The rear half of a toy robot's right shoulder housing joins the arm to its drive and swings 120° about a level axis. Datum: the housing's centre on that axis, in the upright plane where the halves meet. A drive square, 7 mm across at 31.4 mm inboard and tapering 0.55° a side, ends at 17.5 mm inboard; it stands on a corner, its top corner cut off at 3.9 mm. The torso's wall, about 22.5 to 25 mm inboard, has a 14.2 mm hole; the drive starts at 28.4 mm. The arm tube, 31.4 mm across, begins 2 mm from centre and slants 20° outward from plumb. Its rear has an 8.35 mm hole 9 mm along. The front half has 5.5 mm screw posts there and at 8 mm inboard, 10 mm up. A trim cap is cemented over the hood; its 3 mm peg points at the centre and enters in the joint plane, outboard and 60° above level. Torque reaches 0.24 N m, and neither seat may have play. Yearly: 100,000.

Play at the shoulder grows at the hand, so both seats must be clamped. The square stands on its corner, with two corners in the joint plane. This half therefore holds it in a simple vee, which draws from the tool and closes on the square as the screws pull up. The socket follows the square's taper, 0.05 mm tight.

The arm tube is gripped 0.1 mm tight in two places: where it leaves the shell, and by a 1.3 mm rib near its top end. Two grips resist tilting where one would let it rock. An 8.2 mm screw well passes through the tube's hole and keeps it from turning or pulling out.

Half of a 14 mm journal runs in the torso's wall, with half of a 20 mm flange behind it to hold the arm in. The rest is a ball-shaped shell, 2 mm thick, with a 2.4 mm hood, moulded in ABS with its screw heads sunk at the back.

The part in CadQuery (millimetres):

```python
"""Right pod back."""

import math
import cadquery as cq

SHOULDER_X = 79.5
UPPER_SLANT = 20
WALL = 2
RIB = 1.3
DRAFT = 0.7
END_DRAFT = 1
CLEAR_D, WELL_D, WELL_BORE, WELL_FLOOR = 2.9, 8.2, 5.6, 2.8
STUB_D, STUB_H = 4.2, 1.2  # each post pilots in its well
PEG_HOLE = 3.1
DEEP = 50  # reaches through any half shell
JOURNAL_D = 14
POD_BALL = ((0, -1), (22.8, -1), (22.5, 9, 17), (19.9, 16.3), (19.3, 18.2), (17.3, 19.2), (16.5, 21.5), (12.3, 25, 2), (0, 25))  # radius, h
POD_HOOD = ((0, -4), (24.5, -4), (23.9, 12.5, 15), (17.8, 20.3), (0, 20.3))
POD_ROOM = ((0, -2), (20.9, -2), (20.6, 8.6, 15), (17.6, 16), (14.5, 20.2), (11.5, 23), (0, 23))
HOOD_EDGE, POD_FACE, COLLAR_R = -4.5, -22.6, 19
POD_FLANGE_D, POD_FLANGE_FROM, POD_FLANGE_TO = 20, 51.3, 54.1
POD_TOP_SCREW = (-8, 10)
UPPER_PIN = 9
CAP_PULL = 60
UPPER_D = 31.4
SQUARE_GRIP, UPPER_GRIP = 0.05, 0.1  # the pod's screws clamp its halves on the drive square and the upper arm, so that the hand hangs clear of the hip
ARM_BOX_X = 18
SQUARE = 7
SQUARE_KEY = 3.9
SQUARE_TAPER = 0.55
CAM_FROM = 29.1
CAM_SOCKET = 1


def tan(angle):
    return math.tan(math.radians(angle))


def polar(radius, angle):
    return radius * math.cos(math.radians(angle)), radius * math.sin(math.radians(angle))


def rectangle(u0, u1, v0, v1, grow=0):
    return [(u0 - grow, v0 - grow), (u1 + grow, v0 - grow), (u1 + grow, v1 + grow), (u0 - grow, v1 + grow)]


def slab(near, far, long, at):
    """A drafted extrusion from one outline to the other."""
    return cq.Workplane(at).polyline(near).close().workplane(offset=long).polyline(far).close().loft(ruled=True)


def peg(d, h0, h1, angle):
    """A cylinder from h0 to h1 on an axis in the parting plane."""
    x, z = polar(1, angle)
    return cq.Workplane(cq.Plane((x * h0, 0, z * h0), (-z, -0.7, x), (x, 0, z))).circle(d / 2).extrude(h1 - h0)


def spun(corners, axis, start, origin=(0, 0, 0), grow=0):
    """Corners (radius, height, rounding), grown outward and revolved about the axis from the start direction."""
    spots = [cq.Vector(c[0] or grow, c[1]) for c in corners]  # growing brings the ends back onto the axis
    profile = cq.Workplane(cq.Plane(origin, start, cq.Vector(*start).cross(cq.Vector(*axis))))
    for k, corner in enumerate(corners):
        a = (spots[k] - spots[k - 1]).normalized()
        b = (spots[(k + 1) % len(spots)] - spots[k]).normalized()
        tip = spots[k] + cq.Vector(a.y + b.y, -a.x - b.x) * (grow / (1 + a.dot(b)))
        if k == 0:
            profile = profile.moveTo(tip.x, tip.y)
        elif len(corner) > 2:
            leg = (corner[2] + grow) * math.tan(a.getAngle(b) / 2)
            p, q = tip - a * leg, tip + b * leg
            profile = profile.lineTo(p.x, p.y).tangentArcPoint((q.x, q.y), relative=False)
        else:
            profile = profile.lineTo(tip.x, tip.y)
    return profile.close().revolve(360, (0, 0, 0), (0, 1, 0))


def well(spot):
    corners = (0, 0), (WELL_D / 2, 0), (WELL_D / 2 + DEEP * tan(DRAFT), DEEP), (0, DEEP)
    return spun(corners, BACK, (1, 0, 0.7), (spot[0], 0, spot[1]))


def well_hole(spot):
    seat, hole, bore = STUB_D / 2 + 0.08, CLEAR_D / 2, WELL_BORE / 2
    corners = (0, -1), (seat, -1), (seat, STUB_H), (hole, STUB_H), (hole, WELL_FLOOR), (bore, WELL_FLOOR), (bore + DEEP * tan(DRAFT), DEEP), (0, DEEP)
    x, z = polar(1, -35)
    return spun(corners, BACK, (x, 0, z), (spot[0], 0, spot[1]))


def keyed_square(across):
    """The shoulder's drive square on its corner; one corner is cut off, so it fits one way only."""
    far = across / math.sqrt(2)
    flat = SQUARE_KEY + (across - SQUARE) / 2
    return [(flat, flat - far), (flat, far - flat), (0, far), (-far, 0), (0, -far)]


BACK, OUTWARD = (0, 1, 0), (1, 0, 0)
ARM_ANGLE = UPPER_SLANT - 90
POD_SCREWS = polar(UPPER_PIN, ARM_ANGLE), POD_TOP_SCREW


def pod_bulk(wall=0):
    """Ball, hood and collar, cut off toward the torso by a shallow cone."""
    x, z = polar(1, ARM_ANGLE)
    ball = spun(POD_ROOM if wall else POD_BALL, BACK, (x, 0, z))
    collar = peg(2 * (COLLAR_R - wall), -26, -6, 0)
    edge = -40, 40, HOOD_EDGE + wall, 40
    room = slab(rectangle(*edge), rectangle(*edge, -30.7 * tan(END_DRAFT)), -30.7, cq.Plane((0, -0.7, 0), (1, 0, 0), (0, -1, 0)))
    hood = spun(POD_HOOD, BACK, (0, 0, -1), grow=-wall * 1.2).union(collar).intersect(room)
    face = spun(((0, POD_FACE + wall), (30, POD_FACE + wall + 1.1), (30, -40), (0, -40)), OUTWARD, (0, -1, 0))
    return ball.union(hood).cut(face)


near, far, r, flange = POD_FLANGE_FROM - SHOULDER_X, POD_FLANGE_TO - SHOULDER_X, JOURNAL_D / 2, POD_FLANGE_D / 2
journal = spun(((0, near - 0.2), (flange, near + 0.3), (flange, far - 0.1), (r, far + 0.1), (r, POD_FACE + 1), (0, POD_FACE + 1)), OUTWARD, (0, -1, 0))

# holds the upper arm's top end
rib = -DEEP, DEEP, -3.7, RIB - 3.7
slant = polar(1, UPPER_SLANT)
seat = slab(
    rectangle(*rib),
    rectangle(*rib, (DEEP + 1) * tan(DRAFT)),
    -DEEP - 1,
    cq.Plane((0, -1, 0), (slant[0], 0, slant[1]), (0, -1, 0)),
).cut(peg(UPPER_D - UPPER_GRIP, 0, 6, ARM_ANGLE))

hollow = pod_bulk(WALL)
for spot in POD_SCREWS:
    hollow = hollow.cut(well(spot))
hollow = hollow.cut(seat)

root = ARM_BOX_X + CAM_FROM + CAM_SOCKET - SHOULDER_X  # of the coupling's square, whose taper the socket follows
across, long = SQUARE - SQUARE_GRIP, -17 - root
socket = slab(
    keyed_square(across),
    keyed_square(across - 2 * long * tan(SQUARE_TAPER)),
    long,
    cq.Plane((root, 0, 0), (0, 0, 1), (1, 0, 0)),
)

left = (
    pod_bulk()
    .union(journal)
    .cut(hollow)
    .cut(socket)
    .cut(peg(UPPER_D - UPPER_GRIP, 13.5, 30, ARM_ANGLE))
    .cut(peg(PEG_HOLE, 19, 27, CAP_PULL))
    .intersect(cq.Workplane("XY").box(2 * DEEP, DEEP, 2 * DEEP, centered=(True, False, True)))
)
for spot in POD_SCREWS:
    left = left.cut(well_hole(spot))

result = left.mirror("YZ")
```
